- The journal at the undriven end of a flail rotor that turns at 3,000 rpm.
- Datum: the end of the rotor tube, which is 114.3 mm across with a 4.5 mm wall. The stub is welded to it.
- The bearing has a 35 mm bore and fills the space from 13.6 to 58 mm out. It must find its own place along the journal, as the other end locates the rotor.
- A fixed ring of 97.6 mm bore surrounds the bearing from 5 to 39 mm out. String and long grass must not get in behind it.
- Load: about 6 kN, turning with the rotor, if a hammer breaks off.
- The journal must run true after welding.
- 200 a year.

Welding always pulls a journal out of true, so the stub is turned with 0.35 mm left on the journal's radius. The welded, straightened rotor is then ground between centres. For that the end needs a centre. In the square mouth of a plain M10 tapped hole the rotor wouldn't run true, so the mouth is countersunk at 60 degrees to 15 mm across. The stub at the driven end needs the same countersink, and its designer is asked for it.

S355 welds to the tube without preheating and is strong enough: 6 kN at the bearing's balls, 28.4 mm from the shoulder, gives 170 N m, or 40 MPa in a 35 mm journal.

A plug of 104.9 mm goes 30 mm into the tube and lines the stub up. A thin collar stops it at the tube's end and leaves the rim free for the weld. Next comes a flange of 94 mm, which laps 5.6 mm into the fixed ring with 1.8 mm of gap, so grass has no straight way in. The shoulder ends 10.6 mm out, 3 short of the bearing, and that is the float. The journal ends at 56 mm. The powder coat leaves it bare.

CAD program (CadQuery, mm):

```python
"""Idle stub."""

import math
import cadquery as cq

PITCH = {3: 0.5, 4: 0.7, 5: 0.8, 6: 1, 8: 1.25, 10: 1.5, 12: 1.75, 16: 2, 20: 2.5, 22: 1.5}
HEAD_X = 600
ROTOR_D = 114.3
ROTOR_WALL = 4.5
ROTOR_HALF = 542
JOURNAL_D = 35
FLANGE_H = 44.4
ROTOR_FLOAT = 3
CENTRE_THREAD = (10, 12)
CENTRE_D = 15  # mouth of the 60-degree cone in which the grinder's centre runs
SHOULDER = HEAD_X - FLANGE_H - ROTOR_HALF
IDLE_END = HEAD_X - ROTOR_HALF - 2


def tapped(d, depth, face=0, way=-1):
    """Profile of a blind tapped hole in the end of a turned piece, from the drill's point to the mouth."""
    core, drilled = (d - PITCH[d]) / 2, depth + 3 * PITCH[d]
    return [(r, face + way * z) for r, z in ((0, drilled + 0.6 * core), (core, drilled), (core, depth), (d / 2, depth), (d / 2, 0))]


def turned(profile):
    """A piece turned about z from its profile (radius, z)."""
    return cq.Workplane("XZ").polyline(profile).close().revolve(360, (0, 0, 0), (0, 1, 0))


def rotor_stub(seats, stock):
    """From the plug in the rotor tube, over the flange that runs in the anti-wrap ring, to the seats. z = 0 is the end of the tube."""
    plug, (r, end) = ROTOR_D / 2 - ROTOR_WALL - 0.2, seats[-1]
    cone = (CENTRE_D - CENTRE_THREAD[0]) / 2 / math.tan(math.radians(30))
    return turned([(0, -30), (plug - 1, -30), (plug, -29), (plug, 0), (plug + 1.5, 0), (plug + 1.5, 1.5), (47, 1.5), (47, SHOULDER - ROTOR_FLOAT), *seats[:-1], (r, end - 1 - stock), (r - 1 - stock, end),
                   (CENTRE_D / 2, end), (CENTRE_THREAD[0] / 2, end - cone), *reversed(tapped(*CENTRE_THREAD, end)[:-1])])


stock = 0

r = JOURNAL_D / 2 + stock

result = rotor_stub([(r, SHOULDER - ROTOR_FLOAT), (r, IDLE_END)], stock)
```
